On a small robot each wheel is pushed onto a motor shaft until this part stops it, which sets the track width.

Datum: the motor's mounting face, outward positive.
- Shaft: 4.98 mm in diameter.
- Front bearing: inner ring face at −1 mm, ring 8.5 mm across. It turns with the shaft.
- Fixed motor housing round the shaft: 9 mm bore, up to +2 mm.
- Wheel: flat web face at +8 mm.
- Side load through the wheel: up to 50 N toward the motor.
- It must turn with the shaft and touch nothing that stands still.
- Yearly need: 600.

From −1 to +8 mm the length is 9 mm, and this is the dimension that matters, so the sleeve is faced to length after parting.

An outside diameter of 7 mm bears only on the inner ring and leaves 1 mm all round to the fixed housing. The 5.1 mm bore slides freely on the shaft without letting the sleeve sit far off centre.

Both ends of the bore are chamfered 0.3 mm, which leaves about 13 mm² of face. The 50 N side load is then about 4 MPa, trivial for 6061. The part is turned from bar and parted off, then gripped a second time to face and chamfer the parted end.

The part in build123d (millimetres):

```python
"""Wheel spacer. Z = 0 is its end on the bearing, 1 mm behind the motor's mounting face; Z runs outward."""

from build123d import *

BACK_RECESS = 1.5
EDGE_BREAK = 0.3
WHEEL_X = 41
MOTOR_L = 34
MOTOR_GAP = 1
BEARING_W = 5
BEARING_Z = (-6, -31)
MOTOR_X = MOTOR_L + MOTOR_GAP / 2
WHEEL_SPACER_D, WHEEL_SPACER_BORE = 7, 5.1  # from the front bearing's inner ring to the wheel's web; it sets the 92 track
WHEEL_SPACER_Z = BEARING_Z[0] + BEARING_W
WHEEL_SPACER_L = WHEEL_X + BACK_RECESS - MOTOR_X - WHEEL_SPACER_Z
CUT = Mode.SUBTRACT


def disc(d, z0, z1, mode=Mode.ADD):
    """A cylinder on the Z axis between two heights."""
    with Locations((0, 0, (z0 + z1) / 2)):
        Cylinder(d / 2, abs(z1 - z0), mode=mode)


with BuildPart() as spacer:
    disc(WHEEL_SPACER_D, 0, WHEEL_SPACER_L)
    disc(WHEEL_SPACER_BORE, 0, WHEEL_SPACER_L, CUT)
    chamfer(spacer.edges().filter_by(GeomType.CIRCLE).group_by(SortBy.RADIUS)[0], EDGE_BREAK)

result = spacer.part
```
